- Worktop of a wheeled coater: carries a hot reactor and keeps spilt water off the wiring below.
- Datum: frame's front left corner, on top of its rails; x right, y rearward.
- Rails 38 wide lie under the front, left and rear edges. Frame depth 600; a tower starts at x 605.
- M6 screws from below: x 120 and 560, y 48 and 552.
- Reactor: 280 square, 30 kg with pipework, about 150 °C, middle at (320, 292). It stands on ceramic washers 22 x 3, ±122 from its middle, with M6 screws from below. Its ports and heater leads hang within a 247 square. A silicone bead 2 wide, 274 square along its middle, seals the reactor's edge to the deck.
- A 1.5 mm thermometer passes at (452, 292), a cable bush at (375, 477).
- M4 from below, for brackets: (533, 202), (533, 218), (265, 455), (380, 455), (588, 385), (588, 275), (475, 323), (105, 290), (170, 500), (310, 500), (450, 500), (495, 370), (470, 111), (560, 111).
- 40 yearly.

Water must not find a way down, so every thread is blind and cut from below. That sets the thickness: the M6 core holes, 11 mm deep with their points, leave 1.7 mm in 12.7 mm plate and would pierce 10 mm. Strength is no issue. 300 N at mid-span gives 300 x 524 / 4 = 39 Nm, about 4 MPa beside the window.

The plate is 6061-T6, routed to 604.5 x 600 mm, which leaves 0.5 mm to the tower. No rail closes that gap from below, so if it were left open, spilt water would run through it onto the wiring. Silicone sealant therefore fills it along all 600 mm. It is pressed in from above once the deck is screwed down and before the tower's side panel is hung, and cures before the coater is used. Whenever the deck comes off, the sealant has to be cut and renewed. The 250 mm window clears the hanging parts. Its corners have a 50 mm radius, so 5 mm of metal remains between them and the washers' seats.

The seats are 22.4 mm across and 2.5 mm deep. They locate the ceramic washers, which stand 0.5 mm proud, so the hot reactor never touches the aluminium. Plain 6.6 mm holes pass the reactor's screws, the thermometer and the bush. The reactor's silicone bead keeps water from the window and the holes inside it; the bush plugs its own. Outline and window are chamfered 0.5 mm on both faces.

CAD program (CadQuery, mm):

```python
"""Deck."""

import cadquery as cq

X, Y = cq.Vector(1, 0, 0), cq.Vector(0, 1, 0)
SIDES = (-1, 1)
PITCH = {4: 0.7, 6: 1}
CLEAR = {6: 6.6}
DEPTH = 600
BAY_W = 605
TUBE = 38
DECK_T = 12.7
TAB = 20
DECK_SCREWS = [(x, y) for x in (120, 560) for y in (TUBE + TAB / 2, DEPTH - TUBE - TAB / 2)]
DECK_WINDOW, DECK_WINDOW_R, DECK_THREAD = 250, 50, 7.5
DECK_EDGE = 0.5
INSULATOR_D, INSULATOR_SEAT = 22, 2.5
DECK_MIDDLE = cq.Vector(320, 292)
LID_LEAD_HOLE = cq.Vector(55, 185)
BASE_BOLTS = 244
PORT_AT = 88
WALL_SENSOR = cq.Vector(132, 0)
SHOE_L = 200
SHOE_SCREW_Z = -6
HANGER_FOOT = 35
HANGER_SCREWS = 16
HEATER_LOOM = 12
SHORT_PILLAR = 20
TIE_EYE = 15
TIE_H = 6


def corners(w):
    return [cq.Vector(i * w / 2, j * w / 2) for j in SIDES for i in SIDES]


def drill(body, d, depth, points, z=0):
    """Round holes from z upwards."""
    return body.cut(cq.Workplane("XY", origin=(0, 0, z)).pushPoints(points).circle(d / 2).extrude(depth))


def core(d):
    """The drill for a thread."""
    return round(d - PITCH[d] + 0.01, 1)


def tap(body, d, depth, points):
    """Blind threads, their core holes two pitches deeper."""
    body = drill(body, d, depth, points)
    return drill(body, core(d), depth + 2 * PITCH[d], points)


def tie_on(u, v, across):
    """The screw of a tie mount whose saddle lies over a point of the deck."""
    return cq.Vector(u, v) - across * TIE_EYE


INLET = cq.Vector(PORT_AT, -PORT_AT)
HANGER_AT = DECK_MIDDLE + INLET + cq.Vector(SHOE_L / 2, -SHOE_SCREW_Z)
HANGER_BOLTS = [HANGER_AT + cq.Vector(HANGER_FOOT - 10, side * HANGER_SCREWS / 2) for side in SIDES]

HEATER_LANE = 308
SIGNAL_LANE = 355
PULSE_LANE = 126
REAR_HEATER_LANE = 440
REAR_SIGNAL_LANE = 485
HEATER_X = BAY_W - SHORT_PILLAR - TIE_H - HEATER_LOOM / 2
SWITCH_X = 120
TIES = {
    "exhaust tie": tie_on(265, REAR_HEATER_LANE, -Y),
    "wall tie": tie_on(380, REAR_HEATER_LANE, -Y),
    "rear heater tie": tie_on(HEATER_X, 385, -X),
    "chuck tie": tie_on(475, HEATER_LANE, -Y),
    "front heater tie": tie_on(HEATER_X, 275, -X),
    "switch tie": tie_on(SWITCH_X, 290, X),
    "gauge tie": tie_on(170, REAR_SIGNAL_LANE, -Y),
    "cross tie": tie_on(310, REAR_SIGNAL_LANE, -Y),
    "rear signal tie": tie_on(450, REAR_SIGNAL_LANE, -Y),
    "reactor tie": tie_on(495, SIGNAL_LANE, -Y),
    "pulse tie 1": tie_on(470, PULSE_LANE, Y),
    "pulse tie 2": tie_on(560, PULSE_LANE, Y),
}
DECK_HOLES = [DECK_MIDDLE + hole for hole in (*corners(BASE_BOLTS), WALL_SENSOR, LID_LEAD_HOLE)]
INSULATOR_SEATS = [DECK_MIDDLE + corner for corner in corners(BASE_BOLTS)]
HANGER_THREADS = [*HANGER_BOLTS, *TIES.values()]

window = (
    cq.Workplane("XY", origin=DECK_MIDDLE.toTuple())
    .box(DECK_WINDOW, DECK_WINDOW, DECK_T, centered=(True, True, False))
    .edges("|Z")
    .fillet(DECK_WINDOW_R)
)
deck = (
    cq.Workplane("XY")
    .box(BAY_W - 0.5, DEPTH, DECK_T, centered=False)  # silicone sealant fills the gap to the tower
    .edges("|Z")
    .fillet(2)
    .cut(window)
    .faces("|Z")
    .edges()
    .chamfer(DECK_EDGE)
)
deck = drill(deck, CLEAR[6], DECK_T, DECK_HOLES)
deck = drill(deck, INSULATOR_D + 0.4, INSULATOR_SEAT, INSULATOR_SEATS, z=DECK_T - INSULATOR_SEAT)  # ceramic washers keep the reactor's heat from the deck
deck = tap(deck, 6, DECK_THREAD, DECK_SCREWS)
deck = tap(deck, 4, DECK_THREAD, HANGER_THREADS)

result = deck
```
